- Shuts the lengthwise slot of an air cylinder from inside, while the piston's neck travels through it.
- Datum: bore axis; heights toward the slot.
- Barrel: 32 mm bore. The slot's seat is 9.6 mm wide at the bore and narrows straight to 4.6 mm at height 17. The throat stays 4.6 mm to 17.7, then widens to 5.3 mm. At 8 bar it opens by about 0.2 mm.
- Round piston seals slide across the closed slot.
- Each side of the neck, a 3 mm wide keel presses the strip 5.8 mm down on an 85 mm radius. Beyond it, a crowned shoe on each piston head lifts the strip by its middle and snaps it into the slot, so that it is back in place 45 mm from the neck's middle.
- Ends: clamped by 3 mm wide jaws at caps whose outer faces are 455 mm apart. It must stay up without air.
- -20 to 80 °C, greased, millions of passes.
- 1,500 a year.

The strip must bend at every pass and still seal a gap that changes width. It is extruded in polyurethane of 64 Shore D. Its flanks match the seat and its underside continues the bore's circle, so round seals close over it. The wings end in sharp 17° edges, which slide along the seat when pressure opens the slot and leave no channel.

The web is 1.1 mm thick at the middle. Two ribs, 0.5 mm thick, stand on it with 3.4 mm between them, room for the 3 mm keels and jaws. Beads on the ribs are 5 mm across and catch 0.2 mm a side over the throat, so the strip stays up without air or tension. On the 85 mm radius, a fibre about 2 mm from the neutral line strains 2.3 %.

The free length is about 452 mm. Fitting stretches it 0.8 % to fill its path. Two 1.2 mm eyes at each end, in the wings, let a forked hook pull past the jaw.

The part in FreeCAD (millimetres):

```python
"""Sealing strip. Extruded straight and cut 452.3 long, its free length. It is drawn sprung down under the neck of the yoke, the piston's middle piece,
with its ends 452.3 apart, so that the drawn path is 1 mm longer than the strip to be cut.
x runs from halfway between the caps; z from the barrel's middle, 5.5 below the bore's axis."""

import math
import FreeCAD as App
import Part
from FreeCAD import Vector

STROKE, END_TO_YOKE, YOKE_AT = 300, 77.5, -9
LENGTH = STROKE + 2 * END_TO_YOKE
BORE, BORE_Z = 32, 5.5  # the bore lies toward the slot
THROAT_W = 4.6
THROAT_Z = 23.2
SEAT_W, SEAT_ROOT_Z = 9.6, 22.5  # the strip's tapered seat runs out into the bore, so that its edges stay tight when the slot opens
SEAT_EDGE_Z = BORE_Z + math.sqrt(BORE ** 2 - SEAT_W ** 2) / 2
SEAT = [(SEAT_W / 2, SEAT_EDGE_Z), (THROAT_W / 2, SEAT_ROOT_Z)]
NOTCH_Z = 20.7
FLEX_R = 85  # 2.3 % of strain in the polyurethane strip
STRIP_ARCS = (FLEX_R, FLEX_R)
WEB_Z, STRIP_TOP, STRIP_DIP, STRIP_RAMP = 22.6, 24.1, 5.8, 45
STRIP_RIB, BEAD_CATCH, BEAD_LAND, BEAD_PLAY = (1.7, 2.2), 0.2, 0.2, 0.05
STRIP_STRETCH = 0.008  # about 25 N, once both ends lie flush with the caps
EYE_D, EYE_X, EYE_Y = 1.2, 2.2, 3.5


def both_sides(half):
    """A closed outline from its half on the +y side."""
    return [*half, *((-y, z) for y, z in reversed(half) if y)]


def swing(rise, ramp, arcs):
    """A band comes back from the yoke's centre to its bed by an arc, a straight and an arc: the arcs' angle, and the straight's length."""
    centres = sum(arcs) - abs(rise)
    straight = math.sqrt(ramp ** 2 + centres ** 2 - sum(arcs) ** 2)
    return math.atan2(ramp, centres) - math.atan2(straight, sum(arcs)), straight


def detour(rise, ramp, arcs):
    """The length that the way through the yoke adds to a band."""
    angle, straight = swing(rise, ramp, arcs)
    return 2 * (sum(arcs) * angle + straight - ramp)


def through_yoke(z, rise, ramp, arcs, reach):
    """A band's way from one cap through the yoke to the other."""
    angle = swing(rise, ramp, arcs)[0]
    (run, drop), (bend_run, bend_lift), (foot_run, lift) = [
        (r * math.sin(a), math.copysign(r - r * math.cos(a), rise))
        for r, a in ((arcs[0], angle), (arcs[1], angle / 2), (arcs[1], angle))
    ]
    ends = (-1, 1)
    crest = {end: Vector(YOKE_AT + end * run, 0, z + rise - drop) for end in ends}
    foot = {end: Vector(YOKE_AT + end * (ramp - foot_run), 0, z + lift) for end in ends}
    bend = {end: Vector(YOKE_AT + end * (ramp - bend_run), 0, z + bend_lift) for end in ends}
    bed = {end: Vector(YOKE_AT + end * ramp, 0, z) for end in ends}
    way = [
        Part.LineSegment(Vector(-reach, 0, z), bed[-1]),
        Part.Arc(bed[-1], bend[-1], foot[-1]),
        Part.LineSegment(foot[-1], crest[-1]),
        Part.Arc(crest[-1], Vector(YOKE_AT, 0, z + rise), crest[1]),
        Part.LineSegment(crest[1], foot[1]),
        Part.Arc(foot[1], bend[1], bed[1]),
        Part.LineSegment(bed[1], Vector(reach, 0, z)),
    ]
    return Part.Wire([curve.toShape() for curve in way])


def strip_section(x):
    """Air wedges the wings into their seat; they end in sharp edges, free of nicks, over which the seals close.
    Without air, the beads on two springy ribs hold the strip up in the slot"""
    (inner, outer), bead = STRIP_RIB, THROAT_W / 2 + BEAD_CATCH
    bead_z = THROAT_Z + BEAD_PLAY + BEAD_CATCH
    half = [*SEAT, (outer, SEAT_ROOT_Z), (outer, bead_z - (bead - outer)), (bead, bead_z), (bead, bead_z + BEAD_LAND), (outer, STRIP_TOP), (inner, STRIP_TOP), (inner, WEB_Z)]
    points = [Vector(x, y, z) for y, z in both_sides(half)]
    arc = Part.Arc(points[-1], Vector(x, 0, BORE_Z + BORE / 2), points[0])
    return Part.Wire([Part.makePolygon(points), arc.toShape()])


STRIP_L = round((LENGTH + detour(STRIP_DIP, STRIP_RAMP, STRIP_ARCS)) / (1 + STRIP_STRETCH), 1)
EYES = [(end * (STRIP_L / 2 - EYE_X), side * EYE_Y, SEAT_ROOT_Z) for end in (-1, 1) for side in (-1, 1)]

way = through_yoke(SEAT_ROOT_Z, -STRIP_DIP, STRIP_RAMP, STRIP_ARCS, STRIP_L / 2)
strip = way.makePipeShell([strip_section(-STRIP_L / 2)], True, False)
for eye in EYES:
    strip = strip.cut(Part.makeCylinder(EYE_D / 2, SEAT_ROOT_Z - NOTCH_Z, Vector(*eye), Vector(0, 0, -1)))

result = strip.removeSplitter()
Part.show(result)
```
